Each side of a 70 kg spraying drone stands on one skid with a front and a rear leg. Heights are from the floor, X and Y from the drone's centre, Y outward.

The legs end in sockets under the body. Their axes start at (±182.8, 104.7, 542) and run down along (±0.5, 0.366, -0.785). A 22.5 mm bore takes the leg from 14 to 56 mm along that axis, with a level M4 cross bolt at 38 mm. Clamps with a 22 mm bore grip the legs at (±335.7, 216.6, 302) and hang the tank's rails on them.

On the ground, rubber sleeves of 21.5 mm bore, 32 mm outside and 140 mm length sit at X ±260, Y 350. Each skid carries 343 N standing; laden touchdown stays under 0.5 m/s. Mud, pesticide and stones are normal. 400 a year.

Sockets, clamps and sleeves all ask for a 22 mm round, and both legs lie in one plane with the ground run. One tube with two bends therefore makes the whole skid, without welds that would soften the alloy. I use 6061-T6 with a 1.5 mm wall, bent on a mandrel and powder coated black.

The plane leans in by 25 degrees. The ground run is 724 mm straight, so the rubber sleeves, which end at X ±330, stay clear of the bends at ±362. Each bend turns 120 degrees at a 90 mm radius, about four diameters, and leads into a straight leg of 500 mm. Clamp and socket both sit on that straight part.

The tube's end stops 14 mm along the socket's axis, and the 4.5 mm cross hole follows 24 mm further down. I estimate that laden legs yield at about 0.8 m/s of sink, so the 0.5 m/s limit must be kept.

The part in CadQuery (millimetres):

```python
"""Skid, drawn flat in XY: the origin is the middle of the ground run's axis, X points forward and Y up the legs.

LOOP stands it on the drone's right side, with that axis at Y -350 and 16 above the floor.
"""

import math
import cadquery as cq

ARM_Z = 568  # arm axes above the floor
CLEAR = {3: 3.4, 4: 4.5, 5: 5.5}
PLATE_T = 2
FRAME_GAP = 48
FLOOR_Z = ARM_Z - FRAME_GAP / 2
BELLY_Z = FLOOR_Z - PLATE_T
LEG_D, LEG_WALL, TRACK, LEG_LEAN, LEG_RAKE, LEG_BEND_R, SKID_L = 22, 1.5, 700, 25, 30, 90, 724
PAD_D = 32
LEG_SOCKET_FLOOR = 14
LEG_BOLT = 38
LOOP = cq.Plane((0, -TRACK / 2, PAD_D / 2), (1, 0, 0), (0, -math.cos(math.radians(LEG_LEAN)), math.sin(math.radians(LEG_LEAN))))  # the right skid
LEG_WAY = cq.Vector(-math.sin(math.radians(LEG_RAKE)), math.cos(math.radians(LEG_RAKE)), 0)  # up the front leg, in the loop's plane
LEG_FOOT = cq.Vector(SKID_L / 2 + LEG_BEND_R * LEG_WAY.y, LEG_BEND_R * (1 - LEG_WAY.x), 0)  # where its straight begins


def leg_point(z):
    """The front leg's centre at height z, in the loop's plane."""
    return LEG_FOOT + LEG_WAY * (((z - PAD_D / 2) / math.cos(math.radians(LEG_LEAN)) - LEG_FOOT.y) / LEG_WAY.y)


LEG_L = (leg_point(BELLY_Z) - LEG_FOOT).Length - LEG_SOCKET_FLOOR

end = LEG_FOOT + LEG_WAY * LEG_L
path = (
    cq.Workplane("XY")
    .moveTo(end.x, end.y)
    .lineTo(LEG_FOOT.x, LEG_FOOT.y)
    .tangentArcPoint((SKID_L / 2, 0), relative=False)
    .lineTo(-SKID_L / 2, 0)
    .tangentArcPoint((-LEG_FOOT.x, LEG_FOOT.y), relative=False)
    .lineTo(-end.x, end.y)
)
skid = (
    cq.Workplane(cq.Plane(end, (0, 0, 1), LEG_WAY * -1))
    .circle(LEG_D / 2)
    .circle(LEG_D / 2 - LEG_WALL)
    .sweep(path)
)

# The cross holes for the sockets' bolts: level on the drone and square to the legs
up = LOOP.toLocalCoords(LOOP.origin + cq.Vector(0, 0, 1))
bolt = (
    cq.Workplane(cq.Plane(leg_point(BELLY_Z) - LEG_WAY * LEG_BOLT, LEG_WAY, LEG_WAY.cross(up)))
    .circle(CLEAR[4] / 2)
    .extrude(LEG_D / 2, both=True)
)

result = skid.cut(bolt).cut(bolt.mirror("YZ"))
```
